- Takes the power off a small motor's shaft and turns a crown wheel at right angles to it, slowed 5.33 times.
- Shaft: 1.0 mm, knurled, 4 mm long from the motor's face.
- Wheel: acetal, 48 teeth, module 0.3, pressure angle 20°. Its teeth lie between 7.0 and 7.7 mm from its axis, which the motor's face is 9.2 mm away from. The shaft's centre runs 3.6 mm above the wheel's underside.
- Room: an opening of 2.2 mm radius round the shaft.
- Torque 0.81 mN m rated and 1.14 at most; 36,500 rpm in normal use and up to 48,500. A little grease, no other care.
- It must never slip on the shaft, and should run quietly.
- 1.2 million a year.

48 teeth over 5.33 makes nine on the pinion. So few teeth would be cut thin at the root, so I shift the profile outward by 0.3 module. The tip diameter becomes 3.4 mm, which passes the 4.4 mm opening.

At 1.14 mN m the pitch radius of 1.35 mm gives 0.84 N on a tooth. Over the wheel's 0.7 mm face, with a form factor of about 0.3, that bends the root with some 13 MPa. PA6 carries this, and it runs more quietly and with less wear on acetal than acetal would on itself.

At 1.2 million a year it is moulded, in a cavity cut by wire. The length is 3.2 mm: it covers the wheel's teeth and gives the bore a long grip. The bore is 0.95 mm, so the shaft's knurl bites in by 0.05 mm, and a chamfer starts it straight. About 0.6 mm of plastic remains under the roots.

The part in CadQuery (millimetres):

```python
"""Pinion. Its axis is z; z = 0 is the chamfered end, which goes onto the shaft first and stands 0.5 mm off the motor's face."""

import math
import cadquery as cq

MOTOR_SHAFT_D = 1.0
MODULE = 0.3
PINION_TEETH = 9
PRESSURE_ANGLE = 20
SHIFT = 0.3
PINION_L = 3.2
PINION_PRESS = 0.05


def slope(degrees):
    return math.tan(math.radians(degrees))


def turned(r, degrees):
    return r * math.cos(math.radians(degrees)), r * math.sin(math.radians(degrees))


PITCH_R = MODULE * PINION_TEETH / 2
BASE_R = PITCH_R * math.cos(math.radians(PRESSURE_ANGLE))
TIP_R, ROOT_R = PITCH_R + MODULE * (0.9 + SHIFT), PITCH_R - MODULE * (1.25 - SHIFT)


def half_tooth(r):
    """Half the angle of a pinion tooth at radius r, in radians."""
    involute = lambda a: math.tan(a) - a
    return (math.pi / 2 + 2 * SHIFT * slope(PRESSURE_ANGLE)) / PINION_TEETH + involute(math.radians(PRESSURE_ANGLE)) - involute(math.acos(min(BASE_R / r, 1)))


def at(r, k, side):
    return turned(r, 360 * k / PINION_TEETH + side * math.degrees(half_tooth(r)))


MID_R = (BASE_R + TIP_R) / 2

profile = cq.Workplane("XY").moveTo(*at(ROOT_R, 0, -1))
for k in range(PINION_TEETH):
    profile = (
        profile.lineTo(*at(BASE_R, k, -1))
        .threePointArc(at(MID_R, k, -1), at(TIP_R, k, -1))
        .lineTo(*at(TIP_R, k, 1))
        .threePointArc(at(MID_R, k, 1), at(BASE_R, k, 1))
        .lineTo(*at(ROOT_R, k, 1))
        .threePointArc(turned(ROOT_R, 360 * (k + 0.5) / PINION_TEETH), at(ROOT_R, (k + 1) % PINION_TEETH, -1))
    )

pinion = (
    profile.close()
    .extrude(PINION_L)
    .faces("<Z")
    .workplane(origin=(0, 0, 0))
    .cskHole(MOTOR_SHAFT_D - PINION_PRESS, MOTOR_SHAFT_D + 0.3, 90)
)

result = pinion
```
